An 11 kg tap box hangs on a busway's side rail, and this hook near its middle carries up to 800 N downward when conduit and clamp pull at the cable end. Measured from the box's back wall and the rail's top edge, the rail's face is 5 mm out, its top is folded back to 26 mm out with a hollow behind, and the wall has two 6.6 mm locating holes, one level with the rail's edge and one 16 mm above it, both 17 mm to the side of the line on which the hook should bear. The box is hung on tilted by 30 degrees and swung home, after which its top must not tip away from the rail; 1,500 hooks a year, used indoors.

The load stands off the wall, so the metal that carries it is set on edge. A 3 mm S235 strip is bent into a pad on the wall, a web that rests on the rail, and a face behind the fold. The web is 25 mm high. With all the load at the fold's rear edge, 800 x 26 / (3 x 25² / 6) = 67 MPa.

A tongue 18.5 mm wide drops about 14 mm behind the fold and stops the box from tipping away. Below its first 5 mm it flares by 30 degrees, the angle at which the box is hung on, so it passes the fold.

The pad is 3 mm thick and fits the 5 mm gap between wall and rail. It reaches 9 mm below the rail's edge, which puts metal round the lower of two dimples. These are 6 mm wide and 1 mm high and locate the hook for welding. They are the reason for stamping it in a die.

CAD program (OpenSCAD, mm):

```openscad
// Middle hook.

$fn = 96;

PLATE = 3;  // the sheet, and its inside bend radius
HOOK_BAND = 25;
HOOK_OUT = 29;
MID_FACE = 26;
MID_WING = 12;
MID_WING_ANGLE = 60;
MID_NECK = 5;
MID_FLARE = 10;
MID_FLARE_ANGLE = 30;
PAD_W = 30;
PAD_DROP = 9;
DIMPLES = [[17, 0], [17, 16]];
DIMPLE_D = 6;
DIMPLE_H = 1;
eps = 0.01;

function step(point, length, angle) = point + length * [cos(angle), sin(angle)];

function heading(a, b) = atan2(b[1] - a[1], b[0] - a[0]);

// Points along a path with rounded corners, each with its heading
function stations(path, r, n = $fn / 4) = let (last = len(path) - 1) [
    [path[0], heading(path[0], path[1])],
    for (i = [1 : last - 1])
        let (
            a = heading(path[i - 1], path[i]),
            turn = (heading(path[i], path[i + 1]) - a + 540) % 360 - 180,
            side = sign(turn),
            start = step(path[i], -r * tan(abs(turn) / 2), a),
            centre = step(start, side * r, a + 90)
        )
        for (k = [0 : n])
            let (b = a + turn * k / n)
            [step(centre, -side * r, b + 90), b],
    [path[last], heading(path[last - 1], path[last])]
];

// Section of bent sheet about its middle line, with inside radius r
module bent(path, t, r) {
    line = stations(path, r + t / 2);
    polygon(concat(
        [for (s = line) step(s[0], t / 2, s[1] + 90)],
        [for (i = [len(line) - 1 : -1 : 0]) step(line[i][0], -t / 2, line[i][1] + 90)]
    ));
}

face = PLATE / 2 - HOOK_OUT;
wing = [-MID_FACE, face];
wing_end = step(wing, MID_WING, 180 - MID_WING_ANGLE);
neck = [face, -MID_NECK];
flare_end = step(neck, MID_FLARE, 270 - MID_FLARE_ANGLE);
tongue_x = [PLATE - MID_FACE, -1.5 * PLATE];

// Web, face and wing
module hook() {
    difference() {
        linear_extrude(HOOK_BAND)
            bent([[2 * PLATE, -PLATE / 2], [0, -PLATE / 2], [0, face], wing, wing_end], PLATE, PLATE);
        translate([wing_end[0], wing_end[1], 0])
            rotate([0, 0, 180 - MID_WING_ANGLE])
                rotate([90, 0, 0])
                    linear_extrude(PLATE + 2 * eps, center = true)
                        for (top = [0, 1])
                            translate([0, top * HOOK_BAND])
                                mirror([0, top, 0])
                                    polygon([
                                        [-2 * PLATE - eps, -eps],
                                        [eps, -eps],
                                        [eps, 2 * PLATE + eps]
                                    ]);
    }
}

module pad() {
    rotate([90, 0, 0])
        linear_extrude(PLATE)
            hull() {
                translate([1.5 * PLATE, -PAD_DROP])
                    square([PLATE, HOOK_BAND + PAD_DROP]);
                for (z = [-PAD_DROP + PLATE, HOOK_BAND - PLATE])
                    translate([PAD_W - PLATE, z])
                        circle(PLATE);
            }
}

// Waste outside a rounded corner at the origin
module corner_waste(r) {
    difference() {
        translate([-eps, -r])
            square(r + eps);
        translate([r, -r])
            circle(r);
    }
}

// Flared tongue that drops behind the rail's fold
module tongue() {
    difference() {
        translate([tongue_x[0], 0, 0])
            rotate([90, 0, 90])
                linear_extrude(tongue_x[1] - tongue_x[0])
                    bent([[face, PLATE], neck, flare_end], PLATE, PLATE);
        for (i = [0, 1])
            translate([tongue_x[i], flare_end[0], flare_end[1]])
                rotate([270 - MID_FLARE_ANGLE, 0, 0])
                    linear_extrude(PLATE + 2 * eps, center = true)
                        mirror([i, 0, 0])
                            corner_waste(PLATE / 2);
    }
}

// Dimples that locate it for welding
module dimples(y) {
    for (p = DIMPLES)
        translate([p[0], y + DIMPLE_H, p[1]])
            rotate([90, 0, 0])
                cylinder(d = DIMPLE_D, h = DIMPLE_H + eps);
}

difference() {
    union() {
        hook();
        pad();
        tongue();
        dimples(0);
    }
    dimples(-PLATE);
}
```
